The carriage links a microscope's stage to its focus guide and carries the condenser's own slide. Sizes are with the stage down: x forward from the light axis, y right, z above the bench.

- Behind, a hardened bar 23 mm wide bears at x -94.3 from z 77 to 159, with M3 screws at z 83.5, 133 and 150.
- The stage lies on z 159; its M4 threads are at x -80 and -46, y ±30.
- In front, the condenser slides 12 mm in a 60 degree dovetail, 42.4 mm wide at x -40.5 and narrowing forward. An M2 stop screw enters from the left at x -38.5, z 133.
- Its pinion crosses at x -49, z 106.5, with journals of 11.5 mm left and 8 mm right and shoulders at y ±24.

Stay in front of x -91.2 outside the bar's width, behind x -33 and above z 73. A 5 N load may stand at x 63. Build 20,000 yearly.

Stage, guide bar, dovetail and pinion must stay square to each other, so one die-cast aluminium body holds them all and each seat is milled or drilled in it.

The body is 49 mm wide and hollow from the front, which makes room for the condenser's rack and pinion. The cheeks beside the hollow are about 6 mm thick: they give each pinion journal that length of bearing, and still leave 3 mm outside the dovetail's widest part. The back wall is 3.5 mm.

A tongue 23 mm wide stands 3.3 mm out of the back. It reaches into the guide to meet the bar, so on the back only this strip is milled and the rest clears the arm.

Ears 4.8 to 5.5 mm thick carry the stage out to y ±36, with 4.5 mm holes for screws from below, which leaves the stage's top plain. The 5 N load tips the stage about the front edge at x -36, and pulls 5 x 99/44 = 11 N on the two rear screws together.

The part in OpenSCAD (millimetres):

```openscad
// Carriage.

$fn = 96;
eps = 0.01;

DRAFT = 1;
SHUT_OFF = 3;  // lean of the edges along which a mould's halves shut on each other
STOCK = 0.4;  // left on a casting where it is machined
COARSE_PITCH = [[2, 0.4], [2.5, 0.45], [3, 0.5], [4, 0.7], [6, 1]];
SIDES = [-1, 1];

CHANNEL_X = -105;
STAGE_TOP = 169;
STAGE_T = 10;
STAGE_Z = STAGE_TOP - STAGE_T;
RAIL = 10;
BAR_X = CHANNEL_X + 0.7;
BAR_HALF = 11.5;
BAR_SCREW_Z = 150;
TONGUE_X = BAR_X + RAIL;
RACK_SCREWS = [83.5, 133];

STAGE_SCREWS = [for (x = [-80, -46], s = SIDES) [x, s * 30]];
CARRIAGE_X = [-91, -36];
CARRIAGE_HALF = 24.5;
CARRIAGE_LOW = 82.5;
CARRIAGE_DRAFT = 0.7;
CARRIAGE_ROUND = 1;
EAR_Z = 153.5;
EAR_HALF = 36;
SKIRT_X = -89;
SKIRT_Z = 77;
WAY_X = -40.5;
WAY_HALF = 21.2;
WAY_ANGLE = 60;
CHEEK_Y = 24;
CHEEK_FACE_D = 16;
CHEEK_BORES = [11.5, 8];
WAY_FLARE = 1 / tan(WAY_ANGLE);
CHEEK_RECESS = [[-44.5, -37.5], [135.5, 141.5]];
LIFT = [-49, 0, 106.5];
LIFT_STOP = [-38.5, -CARRIAGE_HALF, 133];

function both(half, middle = 0) = [middle - half, middle + half];

// A block between limits, narrowing from z[0] toward z[1].
module pad(x, y, z, angle = DRAFT, radius = 0) {
    w = x[1] - x[0];
    d = y[1] - y[0];
    h = abs(z[1] - z[0]);
    inset = h * tan(angle);
    translate([(x[0] + x[1]) / 2, (y[0] + y[1]) / 2, z[0]])
        mirror([0, 0, z[1] < z[0] ? 1 : 0])
            if (radius > 0)
                hull()
                    for (i = SIDES, j = SIDES)
                        translate([i * (w / 2 - radius), j * (d / 2 - radius), 0])
                            cylinder(h = h, r1 = radius, r2 = radius - inset);
            else
                linear_extrude(height = h, scale = [1 - 2 * inset / w, 1 - 2 * inset / d])
                    square([w, d], center = true);
}

// A drilled hole with its pointed end, going up from the origin.
module drill(d, depth) {
    rotate_extrude()
        polygon([[0, -0.5], [d / 2, -0.5], [d / 2, depth], [0.05, depth + 0.3 * d], [0, depth + 0.3 * d]]);
}

module tapped(size, depth) {
    pitch = lookup(size, COARSE_PITCH);
    drill(size - pitch, depth + 2 * pitch);
    translate([0, 0, -0.5])
        cylinder(h = depth + 0.5, d = size);
}

// The condenser slide's dovetail, seen from above.
module way() {
    polygon([for (p = [[0, -1], [7, -1], [7, 1], [0, 1]])
        [WAY_X + p[0], p[1] * (WAY_HALF - p[0] * WAY_FLARE)]]);
}

// Corners of the section's right half: centre of the rounding, its first and last angle.
// The inner corner turns backward.
SECTION = let (r = CARRIAGE_ROUND) [
    [[CARRIAGE_HALF - r, SKIRT_Z - 0.7 + r], -90, 0],
    [[CARRIAGE_HALF + r, EAR_Z - r], 180, 90],
    [[EAR_HALF - r, EAR_Z + r], -90, 0],
    [[EAR_HALF - r, STAGE_Z + 0.9 - r], 0, 90],
];

function half_section(inset, n = 24) = [
    for (c = SECTION, i = [0 : n])
        let (
            a = c[1] + (c[2] - c[1]) * i / n,
            r = CARRIAGE_ROUND + (c[2] < c[1] ? inset : -inset)
        )
        c[0] + r * [cos(a), sin(a)]
];

function section(x, inset) =
    let (half = half_section(inset), n = len(half))
    concat(
        [for (p = half) [x, p[0], p[1]]],
        [for (i = [n - 1 : -1 : 0]) [x, -half[i][0], half[i][1]]]
    );

module carriage_body() {
    front = section(CARRIAGE_X[1], 0);
    back = section(CARRIAGE_X[0], (CARRIAGE_X[1] - CARRIAGE_X[0]) * tan(CARRIAGE_DRAFT));
    n = len(front);
    polyhedron(
        points = concat(front, back),
        faces = concat(
            [[for (i = [n - 1 : -1 : 0]) i]],
            [[for (i = [0 : n - 1]) n + i]],
            [for (i = [0 : n - 1]) [i, (i + 1) % n, n + (i + 1) % n]],
            [for (i = [0 : n - 1]) [i, n + (i + 1) % n, n + i]]
        ),
        convexity = 4
    );
}

module carriage_cores() {
    rotate([90, 0, 90])
        pad(both(18.3), [70, 155], [CARRIAGE_X[1] + eps, -87.5], radius = 2.5);
    pad([SKIRT_X - 0.2, CARRIAGE_X[1] + 5], both(30), [SKIRT_Z - 1, CARRIAGE_LOW], SHUT_OFF);
}

module carriage_casting() {
    difference() {
        union() {
            carriage_body();
            rotate([90, 0, 90])
                pad(both(BAR_HALF), [SKIRT_Z + 0.2, STAGE_Z - 0.5], [CARRIAGE_X[0] + eps, TONGUE_X - STOCK], 3);
        }
        carriage_cores();
    }
}

module carriage_holes() {
    for (p = STAGE_SCREWS)
        translate([p[0], p[1], STAGE_Z])
            rotate([180, 0, 0])
                drill(4.5, 7);
    for (z = concat(RACK_SCREWS, [BAR_SCREW_Z]))
        translate([TONGUE_X, 0, z])
            rotate([0, 90, 0])
                tapped(3, 8.5);
    translate(LIFT_STOP)
        rotate([-90, 0, 0])
            tapped(2, 6.5);
}

module carriage() {
    difference() {
        intersection() {
            carriage_casting();
            pad([TONGUE_X, 0], both(50), [0, STAGE_Z], 0);
        }
        translate([0, 0, -eps])
            linear_extrude(height = STAGE_Z + 2 * eps)
                way();
        for (i = [0, 1])
            translate(LIFT)
                rotate([-90 * SIDES[i], 0, 0]) {
                    cylinder(h = CHEEK_Y + eps, d = CHEEK_BORES[i]);
                    translate([0, 0, CHEEK_Y])
                        cylinder(h = 30 - CHEEK_Y, d = CHEEK_FACE_D);
                }
        rotate([90, 0, 0])
            pad(CHEEK_RECESS[0], CHEEK_RECESS[1], [CHEEK_Y, 30], 0, 1.5);
        carriage_holes();
    }
}

carriage();
```
